At the free end of a robot's tubular hose arm, this fitting joins the hose's quick coupling to the arm.
- Arm: anodised aluminium tube, 30 mm outside. From its end face it has an M25 × 1.5 thread 20 mm deep on a 23.5 mm core, then a cone of 15° a side, which leads into a smooth 22.4 mm bore from 27 to 42 mm deep.
- Coupling: G1/2 female, with 14 mm of thread, which screws up against a flat face. Anaerobic sealant locks and seals its thread.
- Seal to the arm: a 19 × 2 O-ring in the smooth bore. It must not be cut going in.
- The hose pulls with 100 N from any side, 30 mm outside the flat face.
- Flow: 6 l/min at 6 bar.
- Crews change couplings with a spanner, and the fitting must stay tight in the arm.
- Water inside and out, all year. One per robot, 100 a year.

Repeated spanner work and standing water call for stainless steel, and 303 turns well. The whole piece comes from one bar, 64 mm long.

A collar of 32 mm bears on the arm's end face and gives the coupling its seat. Two flats, 27 mm apart, take a spanner and stop 4 mm short of that seat, so it stays a full ring. They are 8 mm long and the arm behind them is wider, so the spanner must be less than 8 mm thick, and many of this size are thicker. The fitting is tightened to 70 N·m on medium threadlocker, which also keeps rain from between the steel and the aluminium, and the flats hold it while a coupling is changed.

The fitting reaches 40 mm into the arm: its M25 thread ends at 17 mm, and a nose 22.3 mm across takes the other 23. Its groove lies 34 mm in, at the middle of the smooth bore. A 19.2 mm groove floor leaves 1.6 mm for a 2 mm cord, a squeeze of 20%. On the groove the ring stands about 23.2 mm across, so it passes the 23.5 mm thread core untouched, and the arm's cone then closes it down to 22.4 mm.

A 10 mm bore carries 6 l/min at 1.3 m/s. It leaves 4 mm of wall at the G1/2 thread's relief, where the hose bends with only about 3 N·m.

The part in build123d (millimetres):

```python
"""Arm nipple. G1/2 male, for the hose coupling."""

from collections import namedtuple
from build123d import *

G12 = 20.96
G34 = 26.44
Hole3 = namedtuple("Hole3", "at way d depth through", defaults=(False,))  # a tapped or drilled hole in any direction
UP = (0, 0, 1)
ARM_D = 30
NIPPLE_COLLAR = (32, 12)
NIPPLE_SPIGOT = 40
TIP_THREAD = (G12, 12)
ARM_THREAD = (25, 17)  # M25x1.5, and its reach from the collar; the hose's pull asks about 5 MPa of the arm's wall round it
ARM_SEAL_BORE = 22.4
ARM_SEAL_GROOVE = (19.2, 2.7)
ARM_SEAL_IN = 34


def stepped(*steps, start=0, edge=0.5):
    """Half section of (diameter, length) steps along z. edge chamfers both ends; a negative one flares them, for a bore."""
    points, z = [], start
    for d, length in steps:
        points += [(d / 2, z), (d / 2, z + length)]
        z += length
    (r0, z0), (r1, z1) = points[0], points[-1]
    if edge:
        points = [(r0 - edge, z0), (r0, z0 + abs(edge)), *points[1:-1], (r1, z1 - abs(edge)), (r1 - edge, z1)]
    return section_of([(0, z0), *points, (0, z1)])


def section_of(points):
    """A half section through (r, z) points."""
    return Face(Wire.make_polygon([(r, 0, z) for r, z in points]))


def block(x0, x1, y0, y1, z0, z1, r=0, mode=Mode.ADD):
    """A box between limits, with its upright edges rounded by r."""
    with BuildSketch(Plane.XY.offset(z0), mode=Mode.PRIVATE) as plan:
        with Locations(((x0 + x1) / 2, (y0 + y1) / 2)):
            RectangleRounded(x1 - x0, y1 - y0, r) if r else Rectangle(x1 - x0, y1 - y0)
    extrude(plan.sketch, z1 - z0, mode=mode)


def rod(at, way, d, length, mode=Mode.ADD):
    add(Solid.make_cylinder(d / 2, length, Plane(origin=at, z_dir=way)), mode=mode)


def drill(holes):
    for h in holes:
        rod(h.at, h.way, h.d, h.depth, Mode.SUBTRACT)


def recess(r0, r1, z0, z1):
    """A groove all round the z axis."""
    revolve(section_of([(r0, z0), (r1, z0), (r1, z1), (r0, z1)]), Axis.Z, mode=Mode.SUBTRACT)


NIPPLE_BORE, NIPPLE_FLATS, NIPPLE_SEAT = 10, 27, 4  # the flats stop short of the seat
NIPPLE_RELIEFS = {G34: (24, 3), G12: (18, 3), ARM_THREAD[0]: (23, 3)}
NIPPLE_SEAL_Z = NIPPLE_COLLAR[1] + ARM_SEAL_IN
NIPPLE_GROOVE = (NIPPLE_SEAL_Z - ARM_SEAL_GROOVE[1] / 2, NIPPLE_SEAL_Z + ARM_SEAL_GROOVE[1] / 2)


def arm_nipple(d, length):
    """z = 0 is the face that seats. The spigot screws into the arm up to the collar, and its nose carries the O-ring."""
    relief, collar, undercut = NIPPLE_RELIEFS[d], NIPPLE_COLLAR[1], NIPPLE_RELIEFS[ARM_THREAD[0]]
    with BuildPart() as nipple:
        revolve(stepped((d, length - relief[1]), relief, NIPPLE_COLLAR, undercut, (ARM_SEAL_BORE - 0.1, NIPPLE_SPIGOT - undercut[1]), start=-length, edge=1), Axis.Z)
        revolve(stepped((ARM_THREAD[0], ARM_THREAD[1] - undercut[1]), start=collar + undercut[1], edge=0), Axis.Z)
        recess(ARM_SEAL_GROOVE[0] / 2, ARM_D / 2, *NIPPLE_GROOVE)
        for y0 in (NIPPLE_FLATS / 2, -NIPPLE_FLATS / 2 - 5):
            block(-20, 20, y0, y0 + 5, NIPPLE_SEAT, collar, mode=Mode.SUBTRACT)
        drill([Hole3((0, 0, -length), UP, NIPPLE_BORE, length + collar + NIPPLE_SPIGOT)])
    return nipple.part


result = arm_nipple(*TIP_THREAD)
```
